- Keeps a motor's winding off its steel core and shaft. One is pushed on from each end; both ends should use the same part. 100,000 a year.
- Core: 42 mm across, 20 mm long. Twelve slots, 2.8 mm wide at 10.6 mm radius and 7.6 mm at 19.5, corner radius 0.6, open to the outside by 2 mm.
- Four pegs, 1.5 mm across and 0.25 high, stand on one end face at 8.6 mm radius, on tooth centrelines.
- Shaft: 11.02 mm. At one end only, a collar 13 mm across and 2 mm long lies against the core.
- Winding: 0.45 mm wire, pulled tight round the slot edges and across the shaft; the heads end about 7 mm from the core.
- Free length beyond the core: 8 mm at one end, 9 at the other.
- 15.8 V, warm, later varnished.

Paper liners and end discs would be many pieces to place by hand. One nylon moulding does the whole end: a 1 mm plate, twelve slot liners and a sleeve over the shaft.

Each liner is 9.9 mm long, so two parts meet in the middle of the core with 0.2 mm to spare. The outside tapers by 0.6 degrees toward the tip and the inside the other way. The wall is therefore about 0.8 mm at the plate and 0.6 at the tip, enough to fill and easy to push in. A mouth of about 1.5 mm stays open for the wire.

Wire pulled tight round a square edge can cut its enamel. The plate's slot openings are therefore rounded by 0.5 mm on the winding side, mouths included; that is just over the wire's own thickness, and half the plate's. For this rounding to run on into the mouth, the corners between slot and mouth are rounded too, by 0.6 mm at the liner's tip and 0.7 at the plate.

The plate is 40.6 mm across, inside the core's edge. The sleeve brings the height to 7 mm, level with the winding heads and within the shorter end.

To serve both ends, every part has the counterbore for the collar, 13.24 x 2.12 mm, and four shallow pockets for the pegs.

CAD program (FreeCAD, mm):

```python
"""End insulator. Covers one end of the stack, and lines each slot all round, up to its mouth, for half its length."""

import math
import FreeCAD as App
import Part
from FreeCAD import Vector

WALL_DRAFT = 1  # degrees, on deep outside walls


def polar(radius, angle):
    return Vector(radius * math.cos(math.radians(angle)), radius * math.sin(math.radians(angle)), 0)


RIB_DRAFT = 8
SLOTS, ROTOR_D, SHEET_T, SHEETS, STACK_FROM = 12, 42, 0.5, 40, 19
STACK_TO = STACK_FROM + SHEETS * SHEET_T
TOOTH_W = 2.8
SLOT_FROM = 10.6
SLOT_TO = 19.5
SLOT_R = 0.6
INTERLOCK_D, INTERLOCK_H = 1.5, 0.25  # half-sheared pegs, which the die presses into the next sheet
INTERLOCKS_AT = [polar(8.6, 45 + turn) for turn in range(0, 360, 90)]
STACK_BORE = 11
COLLAR_D = 13
COLLAR_L = 2
INSULATOR_D, INSULATOR_T, SLEEVE_D, SLEEVE_L, SLEEVE_FOOT_D, INSULATOR_PLAY = 40.6, 1, 13.4, 6, 15.2, 0.12
LINER_PLAY, LINER_INSET, LINER_MOUTH, LINER_DRAFT = 0.05, 0.78, 1.6, 0.6  # the liner's outside at its root, and its inside at its tip, from the slot's wall
LINER_L = (STACK_TO - STACK_FROM) / 2 - 0.1  # the liners of both insulators meet in the middle
OPENING_EDGE = 0.5  # the wire, 0.45 thick, is pulled tight round it
Z_AXIS = Vector(0, 0, 1)


def tan(angle):
    return math.tan(math.radians(angle))


def post(d, start, end, draft, edge=0, root=0):
    """A drafted boss or core: d across at its root, narrower toward its end, which is above; root and edge may be rounded."""
    rim_r = d / 2 - (end - start) * tan(draft)
    if root:
        rim = Vector(rim_r, 0, end)
        wall_end = Vector(d / 2 - root * tan(draft), 0, start + root)
        root_end = Vector(d / 2 + root, 0, start)
        # the root's arc is tangent to the wall
        normal = Vector(math.cos(math.radians(draft)), 0, math.sin(math.radians(draft)))
        chord = root_end - wall_end
        radius = chord.Length ** 2 / (2 * chord.dot(normal))
        center = wall_end + normal * radius
        middle = center + ((wall_end - center) + (root_end - center)).normalize() * radius
        outline = Part.Wire([
            Part.LineSegment(rim, wall_end).toShape(),
            Part.Arc(wall_end, middle, root_end).toShape(),
            Part.LineSegment(root_end, Vector(0, 0, start)).toShape(),
            Part.LineSegment(Vector(0, 0, start), Vector(0, 0, end)).toShape(),
            Part.LineSegment(Vector(0, 0, end), rim).toShape(),
        ])
        boss = Part.Face(outline).revolve(Vector(0, 0, 0), Z_AXIS, 360)
    else:
        boss = Part.makeCone(d / 2, rim_r, end - start, Vector(0, 0, start))
    if edge:
        boss = boss.makeFillet(edge, [e for e in boss.Edges if isinstance(e.Curve, Part.Circle) and e.BoundBox.ZMin > end - 0.01])
    return boss


def bore(d, mouth, end, lead):
    """The room of a round, straight hole, with a lead-in at its mouth."""
    way = math.copysign(1, end - mouth)
    points = [(0, mouth), (d / 2 + lead, mouth), (d / 2, mouth + way * lead), (d / 2, end), (0, end), (0, mouth)]
    section = Part.Face(Part.makePolygon([Vector(r, 0, z) for r, z in points]))
    return section.revolve(Vector(0, 0, 0), Z_AXIS, 360)


def slot_corners(inset):
    """The corners of the armature slot that lies along x, between two parallel-sided teeth."""
    lean = 180 / SLOTS
    half = [(x, x * tan(lean) - (TOOTH_W / 2 + inset) / math.cos(math.radians(lean))) for x in (SLOT_FROM + inset, SLOT_TO - inset)]
    return [(x, -y) for x, y in half] + half[::-1]


def rounded_polygon(corners, radii, z):
    """A closed wire at height z, with an arc at each corner."""
    points = [Vector(x, y, z) for x, y in corners]
    arcs = []
    for i, corner in enumerate(points):
        back = (points[i - 1] - corner).normalize()
        ahead = (points[(i + 1) % len(points)] - corner).normalize()
        half_angle = back.getAngle(ahead) / 2
        reach = radii[i] / math.tan(half_angle)
        middle = corner + (back + ahead).normalize() * (radii[i] / math.sin(half_angle) - radii[i])
        arcs.append((corner + back * reach, middle, corner + ahead * reach))
    edges = []
    for i, arc in enumerate(arcs):
        edges.append(Part.LineSegment(arcs[i - 1][2], arc[0]).toShape())
        edges.append(Part.Arc(*arc).toShape())
    return Part.Wire(edges)


def slot_outline(inset, z, mouth=0, shrink=0):
    """The slot's outline at height z, moved inward by shrink all round."""
    corners = slot_corners(inset + shrink)
    radii = [SLOT_R - shrink] * 4
    if mouth:
        wall_x = corners[1][0]
        end_x = ROTOR_D / 2 + ROTOR_D / 8 - shrink
        y = mouth / 2 - shrink
        corners[2:2] = [(wall_x, -y), (end_x, -y), (end_x, y), (wall_x, y)]
        # the mouth's corners too, so that the opening's edge can be rounded past them
        radii[2:2] = [SLOT_R + shrink, SLOT_R - shrink, SLOT_R - shrink, SLOT_R + shrink]
    return rounded_polygon(corners, radii, z)


def drafted_slot(inset, start, end, mouth=0):
    """A slot's filling, narrower toward its end."""
    shrink = abs(end - start) * tan(LINER_DRAFT)
    return Part.makeLoft([slot_outline(inset, start, mouth), slot_outline(inset, end, mouth, shrink)], True, True)


def collar_room():
    """The counterbore in which an end insulator takes the shaft's collar, with a lead-in to its sleeve."""
    room = bore(COLLAR_D + 2 * INSULATOR_PLAY, 0, COLLAR_L + INSULATOR_PLAY, lead=0.3)
    return room.fuse(post(STACK_BORE + 2 * INSULATOR_PLAY + 0.6, COLLAR_L + INSULATOR_PLAY, COLLAR_L + INSULATOR_PLAY + 0.3, draft=45))


top = INSULATOR_T + SLEEVE_L
insulator = Part.makeCylinder(INSULATOR_D / 2, INSULATOR_T)
liner = drafted_slot(LINER_PLAY, 0, -LINER_L)
coil_room = drafted_slot(LINER_INSET, -LINER_L, 2 * INSULATOR_T, LINER_MOUTH)
turns = [i * 360 / SLOTS for i in range(SLOTS)]
insulator = insulator.multiFuse([liner.rotated(Vector(0, 0, 0), Z_AXIS, turn) for turn in turns])
insulator = insulator.cut([coil_room.rotated(Vector(0, 0, 0), Z_AXIS, turn) for turn in turns])

winding_side = [e for e in insulator.Edges if e.BoundBox.ZMin > INSULATOR_T - 0.01]
openings = [e for e in winding_side if e.valueAt((e.FirstParameter + e.LastParameter) / 2).Length < INSULATOR_D / 2 - 0.1]
insulator = insulator.makeFillet(OPENING_EDGE, openings)  # slots and mouths, but not the plate's rim

foot = COLLAR_L + INSULATOR_PLAY + INSULATOR_T
insulator = insulator.fuse(post(SLEEVE_FOOT_D, INSULATOR_T, foot, edge=0.5, root=0.3, draft=WALL_DRAFT))
insulator = insulator.fuse(post(SLEEVE_D, foot, top, root=0.3, draft=LINER_DRAFT)).removeSplitter()
insulator = insulator.cut(bore(STACK_BORE + 2 * INSULATOR_PLAY, top, 0, lead=0.3))
insulator = insulator.cut(collar_room())

# for the pegs of the last sheet
peg_room = post(INTERLOCK_D + 0.5, 0, INTERLOCK_H + 0.1, draft=RIB_DRAFT)
insulator = insulator.cut([peg_room.translated(at) for at in INTERLOCKS_AT])

result = insulator
Part.show(result)
```
